We need the bracket that holds a drone's folding left front leg. The datum is the middle of the leg's pin, in mm.

The bracket sits on an upright beam whose face is 16.1 inboard of the datum. M3 screws come through the beam 4.5 behind and 6.5 ahead of the datum, at heights 25 and 35. The 5 mm pin runs across the aircraft, tilted 22 degrees so that the leg splays outwards. The leg's head is 26 x 18. It stands 19 degrees forward and folds back to level.

A 14 mm square lock button, 27 up the leg's plane, is pushed in by 3.4 against a 4.5 mm spring and carries a 3 mm guide stem. Its flange, inside the bracket, is 17 wide and has the prong that locks the leg. The body's skin leaves a notch from 16.2 behind to 20.5 ahead, narrowing to 10 and 11.2 at height 51.8.

A hard landing puts 245 N upwards on the foot, 130 from the pin. Outdoor use; 1,500 a year.

The foot stands forward of the pin, so landing turns the leg forwards: 245 x cos 22° x 0.130 x sin 19° = 9.6 N m. The lower rim of the front wall stops it, 18 mm down the leg from the pin, with about 530 N. That load on a thin rim, with small threads and a pressed pin close by, favours metal. The hollow, sloping shape suits die casting, here in A380 with 2.2 mm walls.

The body is 63 mm high and tapers upwards to stay inside the skin's notch. Its inner side is cut at 22 degrees to lie flat on the beam. Behind that face the upper part is 5 mm thick, to give the four M3 threads their metal.

The pin's hole is reamed to 4.97 mm for a press fit. A 19 mm slot in the rear lets the folded leg lie level. A slide forms the button's 14.3 mm window and the spring's pocket. Inner ribs guide the button and take the lock's load, and a 3.1 mm hole guides its stem.

The model, in CadQuery:

```python
"""Left knuckle, the leg's bracket. Its origin is the middle of the leg's pin, but it is drawn tilted with the leg: x forward, y outboard along the pin, z up the leg's plane.
LEG_PIVOT, BEAM_OUT and KNUCKLE_SCREWS count from the aircraft's own origin, with z upright."""

import math
import cadquery as cq


def sin(degrees):
    return math.sin(math.radians(degrees))


def cos(degrees):
    return math.cos(math.radians(degrees))


def tan(degrees):
    return math.tan(math.radians(degrees))


SIDES = (1, -1)
PITCH, PILOT_PITCHES = {2.5: 0.45, 3: 0.5, 4: 0.7, 5: 0.8, 6: 1.0}, 3
BEAM_OUT = 85.9
SPRING_D = 4.5
LEG_PIVOT = (84, 102, 117)
LEG_SPLAY = 22
LEG_PIN = 5
KNUCKLE_LOW, KNUCKLE_TOP, KNUCKLE_WALL = -13, 50, 2.2
KNUCKLE_SCREWS = [(x, z) for x in (79.5, 90.5) for z in (142, 152)]  # x, z on the side beam
BUTTON_V = 27
BUTTON_SIZE = 14
BUTTON_BACK = 6.9
BUTTON_TRAVEL = 3.4
BUTTON_SPRING = 0.5
BUTTON_STEM = (3, 14)
STEM_PLAY = 0.1
PIN_GRIP = 0.03


def block(x0, x1, y0, y1, z0, z1):
    return cq.Workplane(origin=(x0, y0, z0)).box(x1 - x0, y1 - y0, z1 - z0, centered=False)


def flared(x0, x1, y0, y1, z0, z1, draft):
    """A block that widens by draft degrees a side on the way from z0 to z1."""
    grow = 2 * (z1 - z0) * tan(draft)
    return (
        cq.Workplane(origin=((x0 + x1) / 2, (y0 + y1) / 2, z0))
        .rect(x1 - x0, y1 - y0)
        .workplane(offset=z1 - z0)
        .rect(x1 - x0 + grow, y1 - y0 + grow)
        .loft()
    )


def facet_plane(corners):
    a, b, c = (cq.Vector(*corner) for corner in corners)
    return cq.Plane(origin=a, normal=(b - a).cross(c - a))


def beyond(plane, inset=0.0):
    """All that lies outside a plane that is set in by inset."""
    return cq.Workplane(plane).workplane(offset=-inset).rect(400, 400).extrude(200)


def faceted(planes, low, inset=0.0):
    """The convex body behind a list of planes, each set in by inset, and above low."""
    solid = block(-30, 30, -30, 30, low, 60)
    for plane in planes:
        solid = solid.cut(beyond(plane, inset))
    return solid


# The side beam's face: x forward and y upright, both from the leg's pivot
beam_y = BEAM_OUT - LEG_PIVOT[1]
beam = cq.Plane(
    origin=(0, beam_y * cos(LEG_SPLAY), -beam_y * sin(LEG_SPLAY)),
    xDir=(1, 0, 0),
    normal=(0, -cos(LEG_SPLAY), sin(LEG_SPLAY)),
)

low, top = KNUCKLE_LOW, KNUCKLE_TOP
knuckle_facets = [beam] + [facet_plane(corners) for corners in (
    [(0, 11.7, low), (0, 11.05, top), (10, 11.7, low)],
    [(0, -11.7, low), (10, -11.7, low), (0, -11.05, top)],
    [(19.6, 0, low), (19.6, 10, low), (19.3, 0, 12)],
    [(19.3, 0, 12), (19.3, 10, 12), (10, 0, top)],
    [(-15.6, 0, low), (-15.1, 0, 24), (-15.6, 10, low)],
    [(-15.1, 0, 24), (-9, 0, top), (-15.1, 10, 24)],
    [(0, 0, top), (10, 0, top), (0, 10, top)],
)]


def leg_slot():
    """The folded leg lies in it."""
    return (
        cq.Workplane(origin=(-22.5, 0, KNUCKLE_LOW - 1))
        .rect(25, 19)
        .extrude(12.3 - (KNUCKLE_LOW - 1), taper=0.6)
    )


def knuckle_room():
    room = faceted(knuckle_facets, KNUCKLE_LOW - 1, KNUCKLE_WALL)
    room = room.cut(beyond(beam, 5).intersect(block(-30, 30, -30, 30, 18, 60)))  # metal for the screws
    seat = BUTTON_BACK - BUTTON_TRAVEL
    room = room.cut(flared(-3.8, 3.8, -12, seat - 0.25, BUTTON_V - 5, KNUCKLE_TOP, 1))  # the spring's seat and the button's stop
    for side in SIDES:  # ribs that guide the button's flange and take the lock's load
        x0, x1 = sorted((side * (BUTTON_SIZE / 2 + 1.95), side * 25))
        room = room.cut(flared(x0, x1, 4.8, 12, BUTTON_V - 8, KNUCKLE_TOP, 1))
    return room.union(leg_slot())


def knuckle_window():
    """Formed by a slide: the button's window and the pocket for its spring."""
    size = BUTTON_SIZE + 0.3
    window = cq.Workplane("XZ", origin=(0, 8, BUTTON_V)).rect(size, size).extrude(-32).edges("|Y").fillet(1.5)
    pocket = cq.Workplane("XZ", origin=(0, BUTTON_SPRING, BUTTON_V)).circle((SPRING_D + 0.4) / 2).extrude(-9)
    return window, pocket


knuckle = faceted(knuckle_facets, KNUCKLE_LOW).cut(knuckle_room())
for tool in knuckle_window():
    knuckle = knuckle.cut(tool)

# Tapped holes for the screws, each with its pilot
screws = [(x - LEG_PIVOT[0], z - LEG_PIVOT[2]) for x, z in KNUCKLE_SCREWS]
for d, depth in ((3, 6.1), (3 - PITCH[3], 6.1 + PILOT_PITCHES * PITCH[3])):
    for x, z in screws:
        knuckle = knuckle.cut(cq.Workplane(beam).center(x, z).circle(d / 2).extrude(-depth))

# The button's guide and the leg's pin
guide = cq.Workplane("XZ", origin=(0, BUTTON_SPRING, BUTTON_V)).circle((BUTTON_STEM[0] + STEM_PLAY) / 2).extrude(9.5)
pin = cq.Workplane("XZ").circle((LEG_PIN - PIN_GRIP) / 2).extrude(12.2, both=True)
knuckle = knuckle.cut(guide).cut(pin)

result = knuckle
```
